This part wraps the left half of a waist 680 to 755 mm round, over 5 mm of padding, and carries a leg drive. Places are measured from the midpoint between the hips. A 19 x 7.94 mm bar stands against its side. The bar's mid-plane starts 179 mm left and 72 mm up and leans 16° inward, with M5 bolts 72 and 122 mm along it into a tapped plate inside, 16 x 78 mm; the bar must also fit 12 mm higher or lower, and it brings 28 N m fore and aft. A flat joining plate lies 82 mm behind the midpoint, with M4 screws 15 mm left, 128 and 204 mm up, in threaded inserts 6 mm long that are set hot into 5 mm holes in this part. Two 4 mm rivets, 95 mm ahead, 46 mm left, 146 and 189 mm up, hold the front closure, and four markers need 15 mm spots. The thigh must rise 100° forward. Ten a year, worn by walking, sweating people.

The piece needs a body-shaped wall with accurate seats on it. Draped polyethylene would need a form for each size and separate seats. Sintered PA12 gives both in one piece without tooling, which suits ten a year.

The wall is 4 mm thick, and thins to about 3.6 mm between side and back. The bar lies 2.5 mm deep between two lips, in a channel 19.5 mm wide. The bolts are 50 mm apart, or 38 mm at the closest height setting, so 28 N m would put up to 740 N on each if they worked alone; the lips share that load. Three lower bolt holes, 12 mm apart, set the height. A recess inside keeps the tapped plate from turning.

At the back a seat 32 mm wide stands 4 mm proud and runs out into the wall in a ramp, so the joining plate lies flat. The lower edge arches to 120 mm above the hip axis at the front, where the thigh comes up. Four flat discs, 17 mm across, take the markers.

CAD program (build123d, mm):

```python
"""Left shell."""

import functools
from math import cos, radians, sin
from build123d import *

BRACE_SIZE = 0                      # 0 to 3
WIDER, FRONT_MORE, BACK_MORE = (BRACE_SIZE * step for step in (14, 13, 11))     # each side, and ahead of and behind the hip axis
HIP_HALF = 201 + WIDER              # middle of the wearer to the leg drive's mounting face
UPPER_UP, UPPER_OUT = 72, -22       # start of the bar's mid-plane, from the middle of that face
SHELL_WALL = 4
SHELL_ROWS = [(z, half + WIDER) for z, half in ((65, 168), (103, 159), (141, 148), (179, 137), (217, 129), (255, 129))]    # height, half width
FRONT_X, FRONT_GAP, FRONT_LAND, FRONT_SLOPE = -101 - FRONT_MORE, 30, 34, 20
BACK_X, BACK_GAP, BACK_LAND = 78 + BACK_MORE, 4, 50
FULLNESS = [(0.62, 0.62), (0.5, 0.28)]      # at both ends of the front and of the rear quarter
HEM = [(-115, 103), (-93, 105), (-62, 120), (-34, 106), (-4, 88), (40, 86), (72, 96), (100, 100)]   # lower edge: x, height
BRIM = [(-115, 208), (-90, 211), (-52, 228), (0, 237), (60, 238), (100, 238)]          # upper edge
HEM, BRIM = ([(x + x / 100 * (BACK_MORE if x > 0 else FRONT_MORE), z) for x, z in edge] for edge in (HEM, BRIM))
FRONT_BEAD, BEAD_D = [(1, 124), (22, 137), (29, 148), (29, 155)], 3       # the rib under the lower rivet: from the front edge, height
LEAN = 16                           # of the uprights, in toward the waist
BAR_W = 19
BAR_T = 7.94
BAR_FROM = 7
BAR_TO = 155
BAR_SLOT_W = 5.5
BAR_BOLTS = (72, 122)
BAR_STEP = 12                       # the height is set by moving the lower bolt a hole up or down in the backing plate
SEAT_W, SEAT_SPAN, SEAT_LIP, PLATE_DEPTH = 27, (47, 142), 2.5, 8.9
PLATE_W = 16
PLATE_END = 8
RIVETS, RIVET_D = (146, 189), 4
BRIDGE_H = 96
BRIDGE_MID = 166
BRIDGE_PAD = 4
BRIDGE_RAMP = 60                    # the seat runs out into the wall
BRIDGE_BOLTS = (30, 76)
BRIDGE_SEAT_W = 32
MARKER_FOOT = 15
SHELL_MARKS = [(130, 0.72), (192, 0.66), (110, 1.29), (192, 1.27)]      # height, place round the shell
FIT = 0.25                          # a side, where printed pieces slide
BOTTOM, TOP = (Align.CENTER, Align.CENTER, Align.MIN), (Align.CENTER, Align.CENTER, Align.MAX)
CUT = Mode.SUBTRACT


def rods(places, d, z0, z1, mode=Mode.ADD):
    with Locations(*[(x, y, min(z0, z1)) for x, y in places]):
        Cylinder(d / 2, abs(z1 - z0), align=BOTTOM, mode=mode)


def holes(places, d, z0, z1):
    rods(places, d, z0, z1, CUT)


def block(x, y, z, mode=Mode.ADD):
    with Locations((sum(x) / 2, sum(y) / 2, sum(z) / 2)):
        Box(abs(x[1] - x[0]), abs(y[1] - y[0]), abs(z[1] - z[0]), mode=mode)


ALONG_FRONT = Vector(sin(radians(FRONT_SLOPE)), -cos(radians(FRONT_SLOPE)), 0)
INTO_FRONT = Vector(cos(radians(FRONT_SLOPE)), sin(radians(FRONT_SLOPE)), 0)
FRONT_EDGE = Vector(FRONT_X, -FRONT_GAP, 0)
RIVET_LINE = FRONT_EDGE + ALONG_FRONT * FRONT_LAND / 2
UPRIGHT = Plane((0, -HIP_HALF - UPPER_OUT, UPPER_UP), (1, 0, 0), (0, -cos(radians(LEAN)), sin(radians(LEAN))))


def girdle_edges(z, half, inset):
    """The left half of the waist at one height, from front to back: a land, two quarters, a land."""
    up = Vector(0, 0, z)
    a = FRONT_EDGE + INTO_FRONT * inset + up
    b = a + ALONG_FRONT * FRONT_LAND
    side = Vector(0, inset - half, z)
    c = Vector(BACK_X - inset, -BACK_GAP - BACK_LAND, z)
    d = Vector(BACK_X - inset, -BACK_GAP, z)
    quarter = lambda p, corner, q, k: Edge.make_bezier(p, p + (corner - p) * FULLNESS[k][0], q + (corner - q) * FULLNESS[k][1], q)
    front_corner = b + ALONG_FRONT * ((side.Y - b.Y) / ALONG_FRONT.Y)
    return [Edge.make_line(a - ALONG_FRONT * 8, b), quarter(b, front_corner, side, 0), quarter(side, Vector(c.X, side.Y, z), c, 1), Edge.make_line(c, d + Vector(0, 8, 0))]


@functools.cache
def girdle(inset):
    """The solid inside the left shell's outer face, or that far within it."""
    sections = []
    for z, half in SHELL_ROWS:
        edges = girdle_edges(z, half, inset)
        middle = Vector(0, inset, z)
        sections.append(Wire([*edges, Edge.make_line(edges[-1] @ 1, middle), Edge.make_line(middle, edges[0] @ 0)]))
    return Solid.make_loft(sections)


@functools.cache
def trim(more, front):
    """What is kept of the girdle: between hem and brim, and between the two open edges."""
    with BuildPart() as kept:
        with BuildSketch(Plane.XZ):
            with BuildLine():
                hem = Spline([(x, z - more) for x, z in HEM], tangents=((1, 0), (1, 0)))
                brim = Spline([(x, z + more) for x, z in BRIM], tangents=((1, 0), (1, 0)))
                Line(hem @ 0, brim @ 0)
                Line(hem @ 1, brim @ 1)
            make_face()
        extrude(amount=HIP_HALF)
        block((-HIP_HALF, HIP_HALF), (1, -BACK_GAP - more), (0, 300), CUT)
        with Locations(Plane(FRONT_EDGE + ALONG_FRONT * front, INTO_FRONT, (0, 0, 1))):
            Box(80, 80, 300, align=(Align.CENTER, Align.MIN, Align.MIN), mode=CUT)
    return kept.part


def shell_spot(z, place):
    """The plane 0.8 outside the left shell's tangent plane, at a height and a place (0 front, 1 side, 2 back)."""
    def point(height):
        (z0, h0), (z1, h1) = next(pair for pair in zip(SHELL_ROWS, SHELL_ROWS[1:]) if pair[1][0] >= height)
        edge = girdle_edges(height, h0 + (h1 - h0) * (height - z0) / (z1 - z0), 0)[1 + int(place)]
        return edge @ (place % 1), edge % (place % 1)
    here, along = point(z)
    normal = along.cross(point(z + 1)[0] - here).normalized()
    return Plane(here + normal * 0.8, along, normal)


BRIDGE_HOLES = [(y * BRIDGE_BOLTS[0] / 2, z * BRIDGE_BOLTS[1] / 2) for y in (-1, 1) for z in (-1, 1)]
BRIDGE_PLANE = Plane((BACK_X + BRIDGE_PAD, 0, BRIDGE_MID), (0, 1, 0), (1, 0, 0))
PLATE_HOLES = [*(BAR_BOLTS[0] + k * BAR_STEP for k in (-1, 0, 1)), BAR_BOLTS[1]]
PLATE_MID, PLATE_L = (PLATE_HOLES[0] + PLATE_HOLES[-1]) / 2, PLATE_HOLES[-1] - PLATE_HOLES[0] + 2 * PLATE_END


def rivet_plane(z):
    return Plane(RIVET_LINE + Vector(0, 0, z), ALONG_FRONT, -INTO_FRONT)


@functools.cache
def make_left_shell():
    with BuildPart() as shell:
        add(girdle(0))
        with BuildSketch(UPRIGHT.offset(SEAT_LIP - BAR_T / 2)):
            with Locations((0, sum(SEAT_SPAN) / 2)):
                RectangleRounded(SEAT_W, SEAT_SPAN[1] - SEAT_SPAN[0], 5)
        extrude(amount=-12)
        with BuildSketch(BRIDGE_PLANE):
            with Locations((-BACK_GAP - 1, 0)):
                RectangleRounded(BRIDGE_SEAT_W, BRIDGE_H, 6, align=(Align.MAX, Align.CENTER))
        extrude(amount=-BRIDGE_PAD - 1, taper=-BRIDGE_RAMP)
        with Locations(*[shell_spot(*spot) for spot in SHELL_MARKS]):
            Cylinder(MARKER_FOOT / 2 + 1, 3, align=TOP)
        with BuildSketch(rivet_plane(0).offset(-1)):
            with BuildLine():
                FilletPolyline([(along - FRONT_LAND / 2, z) for along, z in FRONT_BEAD], radius=8)
                offset(amount=BEAD_D / 2)
            make_face()
        extrude(amount=2)
        add(girdle(SHELL_WALL), mode=CUT)
        add(trim(0, 0), mode=Mode.INTERSECT)
        with Locations(UPRIGHT):
            block((-BAR_W / 2 - FIT, BAR_W / 2 + FIT), (BAR_FROM, BAR_TO), (-BAR_T / 2, BAR_T), CUT)
            holes([(0, s) for s in PLATE_HOLES], BAR_SLOT_W, 0, -20)
        with BuildSketch(UPRIGHT.offset(-PLATE_DEPTH)):
            with Locations((0, PLATE_MID)):
                RectangleRounded(PLATE_W + 2 * FIT, PLATE_L + 2 * FIT, 3)
        extrude(amount=-10, mode=CUT)
        with Locations(BRIDGE_PLANE):
            holes(BRIDGE_HOLES[:2], 5, 0, -12)
        with Locations(*[rivet_plane(z) for z in RIVETS]):
            Cylinder(RIVET_D / 2 + 0.1, 12, mode=CUT)
    return shell.part


result = make_left_shell()
```
